Below the rim of a wall clock a steel numeral hangs from a steel hook, and a link between them is wanted. With the centre of the rim's wire as datum, the hook's leg (6 × 2 mm strip) ends 6.9 mm down and 4.5 mm toward the room. The numeral is 2 mm thick, hangs in line with that leg, has a neck 3.5 mm wide, and reaches 66.5 mm below the link. The wall is 16.9 mm behind the datum. At rest the pendant leans about 3.3° toward the wall, and it must sway at least 5° more before it touches. Nothing may hang lower than 160 mm. A duster pushes with up to 5 N. The need is 4,000 a year.

Length trades show against sway: the lower the numeral hangs, the sooner it meets the wall. At 44.5 mm the foot is 6.9 + 44.5 + 66.5 = 118 mm down, well inside 160. Its back face lies 3.5 mm in front of the datum, so it touches at about asin((16.9 + 3.5) / 118) = 10° from vertical. Less the 3.3° lean, 6.7° of sway remains.

Round mild steel wire of 3.5 mm matches the width of the numeral's neck, so the weld there can be dressed flush. Pressed at mid-length with its foot on the wall, the pendant sees 5 × 118 / 4 = 148 N·mm, or 35 MPa in this wire.

The piece is straightened, sheared square and tumbled. Butt welds at both ends leave no laps to trap plating liquid; the whole pendant is then plated with nickel and brass and lacquered.

The part in CadQuery (millimetres):

```python
"""Stem, drawn lying along X with its foot at the origin; on the clock +X points up."""

import cadquery as cq

WIRE = 3.5
STEM_LENGTH = 44.5

result = cq.Workplane("YZ").circle(WIRE / 2).extrude(STEM_LENGTH)
```
